Each side of a robot chassis has a bay whose door folds down for the battery, 400 doors a year, with little money for tooling. With x from mid-length, heights from the ground and depths from the body's side plane, the neighbouring skins end at x ±149 and the deck's underside is at 349; the bay's mouth lies 5.5 mm deep down to height 214, then runs in to 20 mm at 127, and its walls' outer faces stand at x ±144 down to 217, narrowing to ±103 at 127. Two 64 mm hinges have their pins at x ±65, height 128, depth 17; two snap-in latches, with 23.8 × 37.8 mm bodies and barbs for a 1.5 mm panel, sit at x ±126, height 285, and a 6 mm foam seal inside the door must be squeezed evenly to 4 mm.

Even pressure on the seal asks for a stiff door, and the latches ask for 1.5 mm sheet. A flat sheet that thin would bow, so both side edges are folded in by 12 mm. Up and down the door this raises the bending stiffness some seventeen times. Across the width it does nothing: with rims alone the top edge is flat sheet from side to side, and even a soft foam that pushes back with 0.1 N/mm bows it out by nearly 1 mm in the middle, almost half of the seal's 2 mm squeeze. So a 12 × 12 × 1.5 mm steel angle, 270 mm long, is welded across the inside between heights 318 and 330; it keeps the bow to about 0.1 mm. There it clears the latches and the seal. The rims pass outside the bay's walls with 2.5 mm to spare.

The door follows the mouth. Above a crease at height 213 it is upright; below, an 83 mm panel leans in by 9° and narrows to 222 mm at the foot. The rims are interrupted at the crease, otherwise it couldn't be folded.

At 296 mm wide it leaves 1 mm to each skin, and its top edge stays 1 mm under the deck. The latch windows are 24 × 38 mm. DC01 steel folds tightly and takes the welded angle and hinge leaves. Laser and press brake need no dedicated tool, and long cut edges are broken by 0.3 mm.

CAD program (CadQuery, mm):

```python
"""Hatch. The origin is the middle of the crease on the outer face, 213 above the ground; y points outward and z up."""

import math
import cadquery as cq

EDGE_BREAK, LONG_EDGE = 0.3, 20  # on the cut edges that a hand meets, drawn from that length
SKIN_T = 1.5
HATCH_W, HATCH_FOOT_W, HATCH_TOP, CREASE_Z = 296, 222, 348, 213
HATCH_DROP, HATCH_LEAN, HATCH_RIM = 83, 9, 12
HATCH_RELIEF = 1.5  # the rims part at the crease
STIFFENER_W, STIFFENER_L, STIFFENER_TOP = 12, 270, 330  # an angle as thick as the skin, between the latches and the seal's top strip
LATCH_X = 126
LATCH_Z = 285
LATCH_CUT = (24, 38)


def folded(outline, radius):
    """The section of a sheet with one bend, whose outer corner is the outline's second point and inner corner the fifth; radius: inside."""
    return (
        cq.Sketch()
        .polygon([*outline, outline[0]])
        .vertices(cq.selectors.NearestToPointSelector((*outline[4], 0)))
        .fillet(radius)
        .reset()
        .vertices(cq.selectors.NearestToPointSelector((*outline[1], 0)))
        .fillet(radius + SKIN_T)
        .reset()
    )


def deburred(sheet):
    """A sheet with the long edges of its outline and windows broken on both faces."""
    bends = sheet.faces("%CYLINDER").edges().vals()
    return (
        sheet.edges()
        .filter(lambda e: e.Length() > LONG_EDGE and not any(e.isSame(b) for b in bends))
        .chamfer(EDGE_BREAK)
    )


LEAN = math.radians(HATCH_LEAN)
HATCH_UPPER = cq.Plane((0, 0, 0), (-1, 0, 0), (0, 1, 0))
HATCH_LOWER = cq.Plane((0, 0, 0), (-1, 0, 0), (0, math.cos(LEAN), -math.sin(LEAN)))
HATCH_SLANT = math.atan2((HATCH_W - HATCH_FOOT_W) / 2, HATCH_DROP)


def hatch_edge(inset, down):
    """Half the width of the lower panel, that far inside its slanted edge and that far below the crease."""
    return HATCH_W / 2 - inset / math.cos(HATCH_SLANT) - down * math.tan(HATCH_SLANT)


def hatch_blank():
    bend, top = 2 * SKIN_T, HATCH_TOP - CREASE_Z
    sin, cos = math.sin(LEAN), math.cos(LEAN)
    panel = folded(
        [
            (-HATCH_DROP * sin, -HATCH_DROP * cos),
            (0, 0),
            (0, top),
            (-SKIN_T, top),
            (-SKIN_T, SKIN_T * math.tan(LEAN / 2)),
            (-HATCH_DROP * sin - SKIN_T * cos, -HATCH_DROP * cos + SKIN_T * sin),
        ],
        SKIN_T,
    )
    rim = folded(
        [
            (0, -HATCH_RIM),
            (0, 0),
            (-bend - 1, 0),
            (-bend - 1, -SKIN_T),
            (-SKIN_T, -SKIN_T),
            (-SKIN_T, -HATCH_RIM),
        ],
        SKIN_T,
    )

    hatch = cq.Workplane("YZ").placeSketch(panel).extrude(-(HATCH_W / 2 - bend))
    beside = (
        cq.Workplane(HATCH_LOWER)
        .polyline([(hatch_edge(bend, 1), -1), (hatch_edge(bend, 90), -90), (HATCH_W, -90), (HATCH_W, -1)])
        .close()
        .extrude(bend, both=True)
    )

    upright = cq.Plane((-HATCH_W / 2, 0, top), (-1, 0, 0), (0, 0, -1))
    upper_rim = cq.Workplane(upright).placeSketch(rim).extrude(top - HATCH_RELIEF)

    sx, sy = -math.sin(HATCH_SLANT), -math.cos(HATCH_SLANT)
    slanted = cq.Plane(
        HATCH_LOWER.toWorldCoords((HATCH_W / 2 + sx * 2 * HATCH_RELIEF, sy * 2 * HATCH_RELIEF, 0)),
        HATCH_LOWER.toWorldCoords((-sy, sx, 0)),
        HATCH_LOWER.toWorldCoords((sx, sy, 0)),
    )
    lower_rim = (
        cq.Workplane(slanted)
        .placeSketch(rim)
        .extrude(HATCH_DROP / math.cos(HATCH_SLANT) - 2 * HATCH_RELIEF - 2)
    )

    latch = (
        cq.Workplane(HATCH_UPPER)
        .center(LATCH_X, LATCH_Z - CREASE_Z)
        .rect(*LATCH_CUT)
        .extrude(-SKIN_T)
    )
    return hatch.cut(beside).union(upper_rim).union(lower_rim).cut(latch).mirror("YZ", union=True)


def hatch_stiffener():
    """The angle welded across the inside, which keeps the top edge straight against the seal."""
    top = STIFFENER_TOP - CREASE_Z
    return (
        cq.Workplane("YZ")
        .polyline(
            [
                (-SKIN_T, top - STIFFENER_W),
                (-SKIN_T, top),
                (-SKIN_T - STIFFENER_W, top),
                (-SKIN_T - STIFFENER_W, top - SKIN_T),
                (-2 * SKIN_T, top - SKIN_T),
                (-2 * SKIN_T, top - STIFFENER_W),
            ]
        )
        .close()
        .extrude(STIFFENER_L / 2, both=True)  # no radii: its corner is square
        .edges("|X and (<Y or <Z)")
        .chamfer(EDGE_BREAK)
    )


def make_hatch():
    return deburred(hatch_blank()).union(hatch_stiffener())


result = make_hatch()
```
